- Purpose: the lowest ring of a mobile robot. It backs a soft safety edge and spreads blue light near the floor.
- Datum: floor and robot centre; angles run anticlockwise from the right, seen from above.
- Above: a skirt whose inside, 238 mm in radius, is open from 52 to 58 mm high. The joint is bonded.
- Safety edge: self-adhesive, 25 mm high, back face at 238.5 mm radius, top at 50 mm. Its lead leaves inward at -128 degrees, 42 mm high.
- Light strip: self-adhesive, 8 mm high and 2 mm thick, on the inside at about 235 mm radius, from 49.5 mm up.
- Castor wheels sweep to 235 mm radius, up to 40 mm high.
- Keep 20 mm clear of the floor.
- Pushes of 200 N arrive through the safety edge.
- Wet mopping. Yearly need: 2,000.

The ring must pass light and take knocks, so it is moulded in blue-tinted polycarbonate. It is one piece, with no seam to break the line of light.

The lower wall is 2.5 mm thick, from 236 to 238.5 mm radius. That fills the space between the castors' sweep and the safety edge's back, with about 1 mm left for the wheels. It ends 25 mm above the floor. A lip at 50 to 52 mm reaches out to 241 mm. It covers the top of the safety edge and stops the ring against the skirt.

Above the lip a 3 mm spigot of 237.9 mm radius enters the skirt and leaves 0.1 mm for the bond. It is 5.5 mm high and ends at 57.5 mm, 0.5 mm short of the skirt's full depth. At 6 mm, just as deep as the skirt is open, its end could touch before the lip does and leave a gap there. The light strip also ends at 57.5 mm, so it still fits. Its inner face carries the light strip. The mould parts at the lip, since the outside widens up to it and narrows above.

The 6 mm hole for the lead points inward, across the mould's opening direction. It is drilled afterwards, which saves a slide.

The model, in CadQuery:

```python
"""Floor ring."""

import math
import cadquery as cq

WALL, SMALL_WALL = 3, 2.5
BOND = 0.1  # adhesive film


def polar(r, angle, centre=(0, 0)):
    return centre[0] + r * math.cos(math.radians(angle)), centre[1] + r * math.sin(math.radians(angle))


RING_LEAD_ANGLE = -128
RING_Z = 25
LIP_Z = 52
BAND_Z = 61
BASE_R = 241
BUMPER_SEAT_R, BUMPER_TOP = 238.5, LIP_Z - 2  # the blue wedge is a soft safety edge, 9 proud of all that is rigid; it switches within 2 and gives 6 more
BUMPER_LEAD, BUMPER_LEAD_D, INWARD = (*polar(BUMPER_SEAT_R, RING_LEAD_ANGLE), BUMPER_TOP - 8), 6, (*polar(-1, RING_LEAD_ANGLE), 0)

drilled = True

spigot, top, under, inside = BASE_R - WALL - BOND, BAND_Z - WALL - 0.5, LIP_Z - WALL, BUMPER_SEAT_R - SMALL_WALL  # the spigot ends 0.5 short, so that the lip seats first
part = (
    cq.Workplane("XZ")
    .polyline([(BUMPER_SEAT_R - 0.25, RING_Z), (BUMPER_SEAT_R, BUMPER_TOP), (BASE_R, BUMPER_TOP), (BASE_R - 0.1, LIP_Z), (spigot, LIP_Z), (spigot - 0.1, top), (spigot - WALL, top),
               (spigot - WALL + 0.1, under), (inside - 0.3, under - 2), (inside, RING_Z)])
    .close()
    .revolve(360, (0, 0, 0), (0, 1, 0))
)
if drilled:  # for the bumper's lead
    part = part.cut(
        cq.Workplane(cq.Plane(origin=BUMPER_LEAD, normal=INWARD))
        .circle(BUMPER_LEAD_D / 2)
        .extrude(2 * WALL, both=True)
    )

result = part
```
